- When a breaker interrupts up to 6 kA, this part takes the arc from the open contact arm and leads its lower end behind a stack of nine steel plates.
- Datum: top face of the overload bimetal, at its rear end. The bimetal is 7 mm wide, and its last 6.8 mm rest on a copper bracket that carries the current away. The part stands on this root.
- Open contact arm: its nose is 11.2 mm in front and 3.5 up.
- Plates: the last one's rear face is 8.7 behind; their edges run from 17.5 to 34.5 up.
- The case's rear wall is 11.1 behind.
- Setting the overload trip: a screw under the bracket, 2 mm in front of the datum, bends the bracket's end up, and the root tilts with it.
- It carries current only while an arc burns, and should keep that current out of the bimetal's free length.
- Quantity: 200,000 a year.

Current flows here only during an arc, so steady heating doesn't matter. Steel serves, and it melts at a higher temperature than copper where the arc stands on it. The strip is 0.8 x 7 mm, as wide as the bimetal, bent in a progressive die and copper-plated.

- **Flat:** about 3 mm rests on the bimetal's root, directly over the bracket, and is welded there. Once the arc has jumped across, its current goes straight down into the bracket and no longer heats the bimetal's free length.
- **Front horn:** it rises at about 42° to within about 1.3 mm of the open arm's nose, so the arc has a short way to cross. It also stands between the arc and the bimetal's root.
- **Ramp:** behind the flat the strip climbs at 45° toward the rear wall, which draws the arc out under all nine plates.
- **Upright:** it stands 1.4 mm behind the last plate and overlaps it by 15.5 mm. The wall is 0.2 mm behind it. Setting the bimetal tilts the upright away from the wall: each degree brings its top about 0.6 mm nearer the plate. The plates stand 1 mm apart, and to keep as much here the root may tilt by only about 0.7°. At 2° just 0.2 mm is left, which beads of molten steel can bridge, and the arc loses its last gap. How far the setting tilts the root is still to be measured.

The model, in CadQuery:

```python
"""Arc runner. Its horn takes the arc from the open contact and screens the bimetal.

x runs to the rear, y up and z across the strip, from its middle. The brief's datum lies at x = -12.5, y = 33.
"""

import cadquery as cq

STRIP_W = 7
BRACKET_TOP = 32
ROOT = (-18.5, -12.5)
BIMETAL_T = 1
RUNNER_T = 0.8


def strip(path, thickness, width, radius=None):
    """Strip that is bent along the path of its middle, with this inside radius."""
    bend = (radius or thickness) + thickness / 2
    middle = cq.Wire.makePolygon([cq.Vector(x, y, 0) for x, y in path]).fillet(bend)
    section = cq.Plane(middle.startPoint(), (0, 0, 1), middle.tangentAt(0))
    return cq.Workplane(section).rect(width, thickness).sweep(middle)


RUNNER_PATH = [(-22.2, 36.4), *[(x, BRACKET_TOP + BIMETAL_T + RUNNER_T / 2) for x in (ROOT[0] - 0.4, -15)], (-2, 46.6), (-2, 66)]

result = strip(RUNNER_PATH, RUNNER_T, STRIP_W)
```
